- Under the wearer's foot, this piece ties an exoskeleton's ankle stirrup into the shoe and spreads its load.
- Datum: the point under the ankle on the foot's centre line; X toward the toes.
- Stirrup: a steel tongue 34 wide and 4 thick, which enters from the outer side beneath the plate. It has three M3 threads at X 0, Y −12, 0 and 12.
- An insole 5 thick lies on top, with 7 mm holes for the screw heads.
- Footbed: X −50 to 170, up to 72 wide.
- The ball of the foot is at X 118, where the shoe must bend freely.
- Load: the exoskeleton's weight, 131 N, comes down 58 mm outside the centre line, while a wearer of 70 kg stands on top.
- Sweat. 60 a year.

The load comes in far to one side and tries to roll the tongue under the foot with 131 × 0.058 = 7.6 N m. A wider plate lets heel and arch hold it down. I make it 128 × 50 mm, from X −40 to 88, so it ends 30 mm behind the ball of the foot and leaves the shoe free to bend there.

Height under a foot is scarce. Stainless spring steel 301 works at 1 mm: it flexes with the sole, springs back and stands sweat. It is cut from sheet and needs no bends.

Corners are rounded to 16 mm, which keeps them inside the narrowing heel and stops them from cutting into insole or shoe. Three 3.4 mm holes match the stirrup's threads. The screws go in from above, and their heads sit in the insole's holes.

The part in CadQuery (millimetres):

```python
"""Foot plate. A shoe shank under heel and arch. It ends 30 behind the ball of the foot, where the trainer bends."""

import cadquery as cq

FOOT_PLATE_T = 1
FOOT_PLATE_X, FOOT_PLATE_W = (-40, 88), 50
FOOT_SCREWS = [(0, -12), (0, 0), (0, 12)]
CLEARANCE = {2: 2.4, 2.5: 2.9, 3: 3.4, 4: 4.5, 5: 5.5, 6: 6.6}

result = (
    cq.Workplane("XY")
    .center(sum(FOOT_PLATE_X) / 2, 0)
    .rect(FOOT_PLATE_X[1] - FOOT_PLATE_X[0], FOOT_PLATE_W)
    .extrude(FOOT_PLATE_T)
    .edges("|Z")
    .fillet(16)
    .cut(
        cq.Workplane("XY")
        .pushPoints(FOOT_SCREWS)
        .circle(CLEARANCE[3] / 2)
        .extrude(FOOT_PLATE_T)
    )
)
```
